Background: a removable towing frame has a beam along each side of the truck's bed, on two anchor posts, with a saddle at each end.

Positions are from the beam's middle, heights from its underside.

- Posts at ±165.1 mm: 25.4 mm shank up to 50.5 mm, 22.2 mm tip from 55 to 63.5 mm. The beam rests on a nut with a 43.5 mm face round each post.
- A 12.7 mm pin crosses beam and post 29 mm up. A sleeve 38.1 mm in diameter and 49 mm high stands inside, round the post.
- The saddles' faces are at ±237.4 mm. Two 22.2 mm plates lie against the inner side walls and pass down through the underside within 15 mm of each end.
- Hitch pins need 20 mm free beyond each saddle's face, above 42.5 mm.
- Emergency stop, front saddle: 23.4 kN down, 42 mm beyond its face; 13.9 kN forward, 63.5 mm up.
- Rain and salt. 4,000 a year.

Sleeve, plates and nut all fit a 63.5 mm square tube with a 6.35 mm wall: it is 50.8 mm clear inside, and its flat underside is just wider than the nut's face. S355 welds well to the saddles and sleeves.

The front saddle overhangs its post by 114.3 mm. That gives 23.4 × 0.114 + 13.9 × 0.032 = 3.1 kN·m at the post, where the holes leave a section modulus of about 14,500 mm³: some 214 MPa against 355.

The tube is sawn to 474.75 mm, so that it just fills the space between the saddles. Each end is notched 21.5 mm deep above 42.5 mm for the hitch pins, with a 5 mm root radius. The cut-outs below let the plates through and have relieved inner corners.

A 26.2 mm hole below and a 23 mm hole above guide each post at two heights. The 13.5 mm pin holes are drilled once the sleeves are welded in. An 8 mm hole in the underside drains the middle.

The model, in OpenSCAD:

```openscad
// Support beam.

$fn = 96;

INCH = 25.4;
RAIL_PITCH = 22 * INCH;
HALF_INCH_HOLE = 13.5;
PUCK_X = 13 * INCH;
TUBE = 2.5 * INCH;
WALL = 0.25 * INCH;
TUBE_R = 9.5;
PLATE = 3 / 8 * INCH;
CHEEK_H = 42.5;
SADDLE_IN = TUBE + 1.5; // room for the tube's tolerance, the bends and two coats
SADDLE_W = SADDLE_IN + 2 * PLATE;
BEAM_L = RAIL_PITCH - SADDLE_W;
NOTCH_L = 21.5;
NOTCH_R = 5;
TIP_HOLE = 23;
RELEASE_Z = 29;
POST_HOLE = 26.2; // in the underside
DRAIN = 8;
// the gussets pass through the underside
CUTOUT_L = 15;
CUTOUT_W = 51;
CUTOUT_H = 10;
CUTOUT_RELIEF = 8;
eps = 0.01;

module rounded_rect(size, r) {
    offset(r = r) offset(delta = -r) square(size, center = true);
}

// Stock tube along x, lying on z = 0.
module square_tube(length) {
    bore = TUBE - 2 * WALL;
    translate([0, 0, TUBE / 2])
        rotate([90, 0, 90])
            linear_extrude(length, center = true)
                difference() {
                    rounded_rect([TUBE, TUBE], TUBE_R);
                    rounded_rect([bore, bore], TUBE_R - WALL);
                }
}

// room for the hitch pins
module notches() {
    for (x = [-BEAM_L / 2, BEAM_L / 2])
        translate([x, 0, CHEEK_H + TUBE / 2])
            rotate([90, 0, 0])
                linear_extrude(2 * TUBE, center = true)
                    rounded_rect([2 * NOTCH_L, TUBE], NOTCH_R);
}

module tip_holes() {
    for (x = [-PUCK_X / 2, PUCK_X / 2])
        translate([x, 0, -eps])
            cylinder(d = TIP_HOLE, h = TUBE + 2 * eps);
}

module underside_holes() {
    circle(d = DRAIN);
    for (x = [-PUCK_X / 2, PUCK_X / 2])
        translate([x, 0]) circle(d = POST_HOLE);
}

module cutouts() {
    for (x = [-BEAM_L / 2, BEAM_L / 2])
        translate([x, 0]) square([2 * CUTOUT_L, CUTOUT_W], center = true);
}

module reliefs() {
    for (x = [-1, 1], y = [-1, 1])
        translate([x * (BEAM_L / 2 - CUTOUT_L), y * (CUTOUT_W - CUTOUT_RELIEF) / 2])
            circle(d = CUTOUT_RELIEF);
}

module release_holes() {
    for (x = [-PUCK_X / 2, PUCK_X / 2])
        translate([x, 0, RELEASE_Z])
            rotate([90, 0, 0])
                cylinder(d = HALF_INCH_HOLE, h = 2 * TUBE, center = true);
}

difference() {
    square_tube(BEAM_L);
    notches();
    tip_holes();
    translate([0, 0, -eps])
        linear_extrude(CUTOUT_H + eps) {
            underside_holes();
            cutouts();
            reliefs();
        }
    release_holes();
}
```
